- The angler turns it, 3.5 turns from slack to full, to set a fly reel's drag.
- Datum: the face of a fixed plate behind the reel. On it lies a slippery washer, 28 mm inside, 32 mm outside and 1 mm thick, on which the knob bears.
- A threaded bronze insert sits on the knob's axis: a body 8.04 mm across and 5.5 mm long, with a 9.5 mm flange, 1 mm thick, at its back. It is pressed in and turns with the knob. Its flange pulls forward with up to 465 N.
- Behind the insert a coin-slotted nut, 9.5 mm across and 8 mm long, moves 2.8 mm backward as the drag tightens. At slack it should not stick out.
- The plate has 12 holes, 2.2 mm across, on 11 mm radius for a 4 mm ball. Ball, spring (3.8 mm across, 7.2 mm long when fitted) and an M5 × 4 set screw travel with the knob, and must not fall out when it is taken off.
- Wet hands, salt. 400 a year.

Ball, spring and set screw stand in line, and their stack fixes the height: the ball's top is 3.3 mm above the knob's front face, then 7.2 mm of spring and 4 mm of screw make 14.5 mm. The 32 mm diameter matches the washer and gives wet fingers a lever; the rim is knurled.

The knob is turned from 6061-T6 and anodised black. Its pocket is 4.2 mm wide, and narrows at the front to a 3.6 mm hole in a 0.3 mm lip, so a 4 mm ball shows but stays in. The ball seats in the plate's hole with 0.1 mm to spare; a 0.45 mm lip would stop it 0.05 mm short, and leave the knob about 0.4° of play either way at each click. An M5 thread closes the back.

A spigot, 27.8 mm across and 0.6 mm high, centres the washer and stays 0.4 mm off the plate. The insert sits in an 8 mm bore, 5.5 mm long. Behind it a 10 mm recess, 9 mm deep, gives the flange a floor to pull on and hides the nut at slack drag.

CAD program (CadQuery, mm):

```python
"""Drag knob. A lip keeps the detent ball in its pocket. The rim is knurled on the lathe and drawn plain.
z = 0 is the spigot's front face, 0.4 mm behind the plate's face, and z points backward."""

import cadquery as cq

DETENT_R = 11
WASHER_ID = 28
KNOB_D, KNOB_T, KNOB_SPIGOT, KNOB_RECESS_D = 32, 14.5, 0.6, 10
PLUG_D = 5
PLUG_TAP = 5.5
KNOB_POCKET_D = 4.2
KNOB_LIP_D = 3.6
KNOB_LIP = 0.3  # thin enough for the ball to reach its seat in the plate's hole
INSERT_D = 8
INSERT_L = 6.5
INSERT_FLANGE_T = 1
INSERT_SEAT = INSERT_L - INSERT_FLANGE_T


spigot = cq.Workplane("XY").circle(WASHER_ID / 2 - 0.1).extrude(KNOB_T / 2)

knob = (
    cq.Workplane("XY", origin=(0, 0, KNOB_SPIGOT))
    .circle(KNOB_D / 2)
    .extrude(KNOB_T - KNOB_SPIGOT)
    .faces("<Z").edges().fillet(0.4)
    .faces(">Z").edges().fillet(2)
    .union(spigot)
)

knob = (
    knob.faces(">Z")
    .workplane(origin=(0, 0, KNOB_T))
    .cboreHole(INSERT_D, KNOB_RECESS_D, KNOB_T - INSERT_SEAT)
    .pushPoints([(DETENT_R, 0)])
    .cboreHole(KNOB_POCKET_D, PLUG_D, PLUG_TAP, KNOB_T - KNOB_LIP)
    .pushPoints([(DETENT_R, 0)])
    .hole(KNOB_LIP_D)
)

result = knob
```
